Design the closed end of a hydraulic cylinder. It seals the barrel and passes the thrust to the mounting eye.

Datum is the barrel's end face.
- Barrel: bore 110 mm, outside 130 mm, its outer edge bevelled 7 mm.
- An oil port enters the bore from 26 mm inward; keep it open.
- The piston rod's end comes to rest against the cap at the end of each return, with up to 140 kN.
- Eye: a flat 41 × 70 mm, square to the axis and centred on it, within 40 mm behind the barrel's end. It needs access all round for joining.

Oil at 210 bar pushes with 200 kN. The cap is joined for good to structural steel on both sides. Outdoors, painted. 600 a year.

Being permanent and pressure-tight, the cap is welded, so it is S355, turned from bar in one simple profile.

A spigot of 109.8 mm enters the bore by 8 mm. It centres the cap, backs the weld's root and gives the rod a solid stop, well short of the port. Behind it a 20 mm disc of the barrel's own diameter closes the bevel to a weld groove.

When the piston stalls at the far end, the disc hangs on its rim. As a simply supported plate 28 mm thick it sees 1.24 × 21 × 55² / 28² = 100 MPa.

A neck of 56 mm diameter and 12 mm length stands the eye off the disc, so that a torch can reach round the joint. The neck carries 200 kN at 81 MPa, and about 96 MPa where it lands on the narrower flat.

CAD program (CadQuery, mm):

```python
"""Base cap."""

import cadquery as cq

BORE = 110
BARREL_D = 130
CAP_NECK_D = 56
CAP_NECK = 12
CAP_T = 20
CAP_SPIGOT = 8
CAP_PLAY = 0.2


def turned(*profile):
    """Revolves a profile of (diameter, z) points."""
    return (
        cq.Workplane("XZ")
        .polyline([(d / 2, z) for d, z in profile])
        .close()
        .revolve(360, (0, 0, 0), (0, 1, 0))
    )


spigot = BORE - CAP_PLAY

result = turned((0, -CAP_T - CAP_NECK), (CAP_NECK_D, -CAP_T - CAP_NECK), (CAP_NECK_D, -CAP_T), (BARREL_D - 4, -CAP_T),
                (BARREL_D, 2 - CAP_T), (BARREL_D, 0), (spigot, 0), (spigot, CAP_SPIGOT - 1), (spigot - 2, CAP_SPIGOT), (0, CAP_SPIGOT))
```
